- Takes a servo motor's turning onto a hollow shaft in a robot's forearm, at 1 : 1.
- Mate: a hardened motor pinion of module 2, 35 teeth, 20°, 12 mm wide, with its axis 70 mm away.
- Seat: a 28 mm shaft, ground to 28.01 mm, with a key 4 mm wide. A shoulder and a circlip leave exactly 12 mm along the shaft, and another gear turns 8.5 mm behind this one.
- 9.6 N m at peak, both ways, 4,200 rpm, in grease.
- It must not creep or rattle on the shaft when the motor reverses.
- 200 a year.

At 1 : 1 over 70 mm, the wheel has the pinion's 35 teeth of module 2. Peak load is 9.63 / 0.035 = 275 N on a 12 mm face, which is light. Speed is the harder demand: the pitch circle runs at 15 m/s, so the flanks are ground after hardening.

The 12 mm between shoulder and circlip leave no room for a hub, so the wheel is a plain disc, 74 mm over its teeth. Its bore is about 0.02 mm tighter than the shaft. Warmed to 145 °C it opens by 0.04 mm and drops on, and once cold it can't rattle on its key.

The blank of 16MnCr5 is turned, hobbed, given its keyway, case-hardened, and ground in the bore and on the flanks. Nearly 17 mm of metal remain between keyway and tooth root, so the disc needs no thickening.

The model, in CadQuery:

```python
"""Outer shaft wheel."""

import math
import cadquery as cq

LEAD = 0.5  # lead-in chamfer of seats, spigots and shaft ends
SNUG = 0.01
KEY_DEPTH = 1.8  # DIN 6885, in the hub
KEY_WIDTH = 4
SHAFT = 28

# Spur teeth. They run at up to 15 m/s, so their flanks are ground after hardening, to grade 6 of ISO 1328.
MODULE, COUNT, WIDTH = 2, 35, 12
TIP = MODULE * (COUNT + 2)
BACKLASH = 0.04 * MODULE


def tooth_outline():
    """The sketch of a 20 degree involute wheel with a tooth on +x."""
    pitch = MODULE * COUNT / 2
    base, tip, root = pitch * math.cos(math.radians(20)), TIP / 2 + 0.02, pitch - 1.25 * MODULE
    middle_of_flank = (base + tip) / 2

    def involute(r):
        angle = math.acos(min(1, base / r))
        return math.tan(angle) - angle

    def point(r, middle, side):
        angle = middle + side * ((math.pi * MODULE / 2 - BACKLASH) / (2 * pitch) + involute(pitch) - involute(r))
        return r * math.cos(angle), r * math.sin(angle)

    step = 2 * math.pi / COUNT
    outline = cq.Workplane("XY").moveTo(*point(root, 0, -1))
    for k in range(COUNT):
        middle = k * step
        if k:
            outline = outline.lineTo(*point(root, middle, -1))
        outline = (
            outline.lineTo(*point(base, middle, -1))
            .threePointArc(point(middle_of_flank, middle, -1), point(tip, middle, -1))
            .threePointArc(point(tip, middle, 0), point(tip, middle, 1))
            .threePointArc(point(middle_of_flank, middle, 1), point(base, middle, 1))
            .lineTo(*point(root, middle, 1))
        )
    return outline.close()


outer, bore = TIP / 2, (SHAFT - SNUG) / 2
blank = (
    cq.Workplane("XZ")
    .polyline([
        (outer - LEAD, 0), (outer, LEAD), (outer, WIDTH - LEAD), (outer - LEAD, WIDTH),
        (bore + LEAD, WIDTH), (bore, WIDTH - LEAD), (bore, LEAD), (bore + LEAD, 0),
    ])
    .close()
    .revolve(360, (0, 0, 0), (0, 1, 0))
)

keyway = cq.Workplane("XY").box(SHAFT / 2 + KEY_DEPTH, KEY_WIDTH, WIDTH, centered=(False, True, False))

result = blank.intersect(tooth_outline().extrude(WIDTH)).cut(keyway)
```
